The lower half of a drone's slide-in battery: it holds the cells and locks the 92 g pack in the aircraft. Datum: tunnel floor z = 0, nose stop y = 0, y toward the tail, centreline x = 0; mm.
- Tunnel 31 wide at the nose. A lid joins permanently at z = 11.
- Two stacked cells, each 28.4 x 65 x 9, from y = 5 to 70, on 0.6 tape. The first 3 of each cell's length are its sealed terrace, a thin edge only 24.8 wide.
- An upright board, 28.2 wide and 1 thick, at y = 3.4 to 4.4. Its socket, 14 wide and 5 high, shows at the nose, centred at z = 8.3.
- A charger board behind the cells, underside at z = 10, screw holes at (±11.6, 73.9).
- The tunnel floor has a catch window, x ±7.1, y 77.1 to 80.4, 1.1 deep, and ends at y = 82. The pack may reach y = 90.
- Release by one hand at 3 to 8 N; no opening may reach the cells.
- A 50 g knock pushes the pack onto its nose stops with 45 N.
- 50,000 a year.

The case has to protect soft cells and also flex as a latch. PC-ABS, as drawn, protects the cells but is strained too far in the latch, so the material must change to PC. I mould it as one tub with 1 mm walls, welded to its lid.

The latch is a tongue in the floor behind the cells, 13 mm wide and 1.1 mm thick. A 0.95 mm barb drops into the catch window, and a hook at the tongue's end takes the thumb. Lifting the barb 0.9 mm, 9 mm from the root, takes 5 to 6 N at the hook. That bends the root to 6 x 15/2.6 = 35 MPa. Pushing the pack in bends it more, as the tunnel floor then lifts the barb itself: 12 N, 9 mm from the root, make 12 x 9/2.6 = 42 MPa. That is below the 55 MPa or so at which PC-ABS yields, but the latch snaps in at every change of battery. At a modulus of 2,300 MPa the root strains by 42/2300 = 1.8%, and PC-ABS stands only about 1.5% again and again. PC is as stiff, so the forces stay, it stands about 2.4%, and it still welds to a PC-ABS lid.

A blind tunnel covers the tongue and opens only to the tail, so the slits beside it don't reach the cells. Two ribs in its roof stop the tongue just past release, before a strong thumb can break it. A slide from the tail forms this tunnel.

Ribs at the sides hold the upright board and locate the cells front and rear. A notch frees the socket, and two bosses carry the charger board.

The model, in CadQuery:

```python
"""Battery case. The brief's datum, tunnel floor and nose stop, lies at z = 18, y = -21 here."""

from math import radians, tan
import cadquery as cq

DRAFT, SHUT_OFF = 0.6, 3  # degrees: walls, and edges along which a mould's halves shut on each other
CORNER_R, RIB_R = 0.6, 0.3  # inside corners between walls, and the roots of ribs and bosses
DECK_Z = 16.8
PILOT_D = 1.15
BOARD_T = 1
PACK_X, PACK_Y, PACK_Z, PACK_SPLIT, PACK_WALL, PACK_TAIL_R = 15.4, (-21, 63.6), (18.05, 39.8), 29, 1, 4
CELL = (28.4, 65, 9)
CELL_Y = 16.5
TERRACE = 3
PACK_BOARD_Y = -16.6
SOCKET_W = 14
SOCKET_Z = 26.3
CHARGER_SCREW = (11.6, 52.9)
LATCH_W = 13
LATCH_ROOT = 50.2
LATCH_CATCH = 59.2
LATCH_END = 66.4
LATCH_BARB = 0.95
LATCH_LIFT = 8.2
LATCH_T = 1.1
LATCH_ROOF = 21.4


def outline(sides, z, inset, radii):
    """A rectangle (x0, x1, y0, y1) drawn in by inset, with one corner radius at y0 and one at y1."""
    x0, x1, y0, y1 = sides
    x0, x1, y0, y1 = x0 + inset, x1 - inset, y0 + inset, y1 - inset
    front, back = (r - inset if r else 0 for r in radii)
    wire = cq.Workplane("XY", origin=(0, 0, z)).moveTo(x0 + front, y0).lineTo(x1 - front, y0)
    if front:
        wire = wire.tangentArcPoint((x1, y0 + front), relative=False)
    wire = wire.lineTo(x1, y1 - back)
    if back:
        wire = wire.tangentArcPoint((x1 - back, y1), relative=False)
    wire = wire.lineTo(x0 + back, y1)
    if back:
        wire = wire.tangentArcPoint((x0, y1 - back), relative=False)
    wire = wire.lineTo(x0, y0 + front)
    if front:
        wire = wire.tangentArcPoint((x0 + front, y0), relative=False)
    return wire.close().val()


def prism(sides, z0, z1, draft, inset=0, radii=(0, 0)):
    """The outline at z0, carried up or down to z1; it widens on the way by draft, or narrows if that is negative."""
    spread = abs(z1 - z0) * tan(radians(draft))
    return cq.Solid.makeLoft([outline(sides, z0, inset, radii), outline(sides, z1, inset - spread, radii)], True)


def across(points, x0, x1):
    """A side profile of (y, z) points, carried from x0 to x1."""
    return cq.Workplane("YZ", origin=(x0, 0, 0)).polyline(points).close().extrude(x1 - x0).val()


def lengthwise(sides, y0, y1, draft, radii=(0, 0)):
    """A front profile (x0, x1, z0, z1), carried from y0 to y1."""
    return prism(sides, -y0, -y1, draft, radii=radii).rotate((0, 0, 0), (1, 0, 0), 90)


def both(*shapes):
    return cq.Compound.makeCompound([s for shape in shapes for s in (shape, shape.mirror("YZ"))])


def join(body, addition, radius):
    """Body and addition in one, with a radius along the edges where they meet."""
    old = cq.Compound.makeCompound([*body.val().Edges(), *addition.Edges()])

    def is_new(edge):
        return cq.Vertex.makeVertex(*edge.positionAt(0.5).toTuple()).distance(old) > 1e-4

    return body.union(addition).edges().filter(is_new).fillet(radius)


def pack_half():
    """A tub from the weld seam down to its floor."""
    end, front, back = PACK_Z[0], CELL_Y - CELL[1] / 2 + TERRACE, CELL_Y + CELL[1] / 2
    plan, radii = (-PACK_X, PACK_X, *PACK_Y), (2, PACK_TAIL_R)
    room = cq.Workplane(obj=prism(plan, PACK_SPLIT + 0.5, end + PACK_WALL, -0.5, PACK_WALL, radii))
    room = room.faces("<Z").edges().fillet(0.75)
    half = cq.Workplane(obj=prism(plan, PACK_SPLIT, end, -0.5, radii=radii))
    half = half.faces("<Z").edges().fillet(1.7).cut(room)
    slot = (PACK_BOARD_Y - BOARD_T - 0.1, PACK_BOARD_Y + 0.1)  # for the battery board
    ribs = [(PACK_Y[0] + 0.7, slot[0]), (slot[1], slot[1] + 1.1), (front - 1.3, front - 0.2), (back + 0.2, back + 1.3)]  # and before and behind the cells
    return half.union(both(*(prism((12.6, PACK_X - 0.6, *rib), end + 0.7, end + 5, -0.5) for rib in ribs)))


def socket_notch():
    return prism((-SOCKET_W / 2 - 0.1, SOCKET_W / 2 + 0.1, PACK_Y[0] - 1, PACK_Y[0] + 1.5), SOCKET_Z - 2.6, PACK_SPLIT + 1, SHUT_OFF)


def latch_slits():
    return both(prism((LATCH_W / 2, LATCH_W / 2 + 1, LATCH_ROOT, LATCH_END + 1), PACK_Z[0] + LATCH_T + 0.05, DECK_Z - 2, 0.5))


def latch_room():
    """The blind tunnel over the tongue, open only to the tail."""
    x, floor = LATCH_W / 2 + 1, PACK_Z[0] + LATCH_T
    return lengthwise((-x, x, floor, LATCH_ROOF), LATCH_ROOT, LATCH_END + 1, 0.5, (0, PACK_WALL / 2))


def make_battery_case():
    """Closed all round the cells. Behind them its floor carries the latch: a tongue with a barb, lifted and pulled by the hook at its end."""
    z, w, top = PACK_Z[0], LATCH_W / 2, PACK_Z[0] + LATCH_T
    stop = top - 0.08 + (LATCH_CATCH - LATCH_ROOT) * tan(radians(LATCH_LIFT))

    hump = cq.Workplane(obj=prism((-w - 2.2, w + 2.2, LATCH_ROOT - 1.05, LATCH_END), top - 0.3, LATCH_ROOF + 1.15, -0.5, radii=(0.9, 0.9)))
    hump = hump.faces(">Z").edges().fillet(CORNER_R)
    hump = hump.intersect(prism((-PACK_X, PACK_X, 0, PACK_Y[1] - 0.6), z, PACK_SPLIT, 0))
    case = join(pack_half(), hump.val(), PACK_WALL / 2)

    tongue = across([(LATCH_CATCH - 2.8, z + 0.02), (LATCH_CATCH - 0.5, z - LATCH_BARB), (LATCH_CATCH, z - LATCH_BARB), (LATCH_CATCH, z), (LATCH_END - 1.4, z), (LATCH_END - 1.3, z - 1.4),
                     (LATCH_END - 0.4, z - 1.4), (LATCH_END, z - 0.9), (LATCH_END, top), (LATCH_CATCH - 2.8, top)], -w - 0.5, w + 0.5)
    case = case.union(tongue).cut(socket_notch()).cut(latch_slits()).cut(latch_room())

    rib = across([(LATCH_ROOT - 0.5, stop - 0.2), (LATCH_CATCH, stop), (PACK_Y[1] - 0.2, LATCH_ROOF - 0.1), (PACK_Y[1] - 0.2, LATCH_ROOF + 0.5), (LATCH_ROOT - 0.5, LATCH_ROOF + 0.5)], 0, w)
    rib = rib.intersect(lengthwise((2.8, 4.2, z, PACK_SPLIT), LATCH_ROOT - 1, LATCH_END, -0.5))
    case = case.union(both(*rib.Solids()))  # these stop the tongue just past its release

    high = PACK_SPLIT - BOARD_T - (top - 0.3)
    boss = cq.Solid.makeCone(1.6, 1.6 + high * tan(radians(DRAFT)), high, cq.Vector(*CHARGER_SCREW, PACK_SPLIT - BOARD_T), cq.Vector(0, 0, -1))
    case = join(case, both(boss), RIB_R)
    return case.cut(both(cq.Solid.makeCylinder(PILOT_D / 2, 5, cq.Vector(*CHARGER_SCREW, PACK_SPLIT - 5))))


result = make_battery_case()
```
